Four 4 mm air hoses run along the middle of a robot's forearm, through a reducer whose hollow input spins at about 3,300 rpm. They need a guard that turns slowly with the output shaft instead. That shaft has a floor 5 mm thick with a 24 mm hole, and beyond the floor its bore widens to 31 mm. Measured from the floor's reducer side, the fast input starts 1 mm away. It has a 19 mm bore, and with its pulley and screw heads it ends at 62.5 mm. The hoses move a little whenever the wrist rolls ±270°. The yearly number is 1,500.

The guard must cover the whole fast bore and be held at one end only. I turn it from 6061-T6 bar, which makes the slim tube and its head in one piece.

The tube is 17 mm outside, 1 mm clear of the spinning bore all round. It reaches 66 mm below the floor, 3.5 mm past the last screw head. Its 13.5 mm bore takes four hoses, which bundle to 9.7 mm, and leaves a wall of 1.75 mm.

The head sits in the floor's 5 mm and is 24.06 mm across, a press fit of 0.06 mm. A square leading edge would be 0.03 mm a side too big for the hole, whose rim would shave the aluminium and loosen the fit. So that edge has a 0.5 mm chamfer, which starts at 23.06 mm across and leaves 4.5 mm of grip. A 28 mm collar, 3 mm thick, lands on the floor and sets the depth. Hoses chafe at edges, so the mouth in the collar has a 3 mm chamfer and the far end one of 1 mm.

CAD program (build123d, mm):

```python
"""Hose sleeve."""

from typing import NamedTuple
from build123d import *

LEAD = 0.5  # lead-in chamfers


class Gear(NamedTuple):
    """A strain wave unit. Its flange stands on z = 0 and its output looks up."""
    od: float  # flange
    flange: float
    pcd: float
    count: int
    m: float
    body: float
    depth: float  # body under the flange
    out_z: float
    out_d: float
    out_pcd: float
    out_count: int
    out_m: float
    in_z: float
    in_d: float
    in_pcd: float
    bore: float
    pin: float  # a dowel in the flange, and one in the output
    pin_r: float
    out_start: float = 0
    proud: float = 4  # of the output, over the housing


GEAR_ROLL = Gear(84, 7, 74, 12, 3, 64, 28.5, 20, 54, 40, 8, 3, -35.5, 32, 25.5, 19, 3, 20, 22.5, 8)
SLEEVE_L, SLEEVE_BORE, SLEEVE_SEAT, SLEEVE_PRESS = 66, 13.5, 24, 0.06


def cut(*solids):
    add(list(solids), mode=Mode.SUBTRACT)


def turned(profile, plane=Plane.XY):
    """The profile (radius, height), revolved about the plane's normal."""
    section = Wire.make_polygon([plane.from_local_coords((r, 0, h)) for r, h in profile])
    return Solid.revolve(Face(section), 360, Axis(plane.origin, plane.z_dir))


def machine(features):
    for feature in features:
        cut(*feature.solids())


class Turning(NamedTuple):
    """Outside and bore as (radius, z), both upward, what is milled afterwards, and grooves as (diameter, from, width)."""
    outside: list
    bore: list
    cuts: list
    grooves: tuple = ()


def steps(*rows, ends=(-LEAD, -LEAD)):
    """A stepped profile from rows (diameter, from, to), with a chamfer at each end."""
    line = [(d / 2, z) for d, *span in rows for z in span]
    (r0, z0), (r1, z1) = line[0], line[-1]
    return [(r0 + ends[0], z0), (r0, z0 + abs(ends[0])), *line[1:-1], (r1, z1 - abs(ends[1])), (r1 + ends[1], z1)]


ROLL_FLOOR = 5
HOSE_SLEEVE = Turning(  # it turns with the wrist, and keeps the hoses off the fast input
    steps((GEAR_ROLL.bore - 2, -SLEEVE_L, 0), (SLEEVE_SEAT + SLEEVE_PRESS - 2 * LEAD, 0), (SLEEVE_SEAT + SLEEVE_PRESS, LEAD, ROLL_FLOOR), (SLEEVE_SEAT + 4, ROLL_FLOOR, ROLL_FLOOR + 3), ends=(-0.3, -0.3)),  # the press seat's leading edge is chamfered
    steps((SLEEVE_BORE, -SLEEVE_L, ROLL_FLOOR + 3), ends=(1, 3)), [])


def tube(bore, od, z0, z1):
    return turned([(bore / 2, z0), (od / 2, z0), (od / 2, z1), (bore / 2, z1)])


turning = HOSE_SLEEVE

with BuildPart() as piece:
    with BuildSketch(Plane.XZ) as section:
        Polygon(*turning.outside, *turning.bore[::-1], align=None)
    revolve(section.sketch, Axis.Z)
    for d, z, width in turning.grooves:
        cut(tube(d, 2 * d, z, z + width))
    machine(turning.cuts)

result = piece.part
```
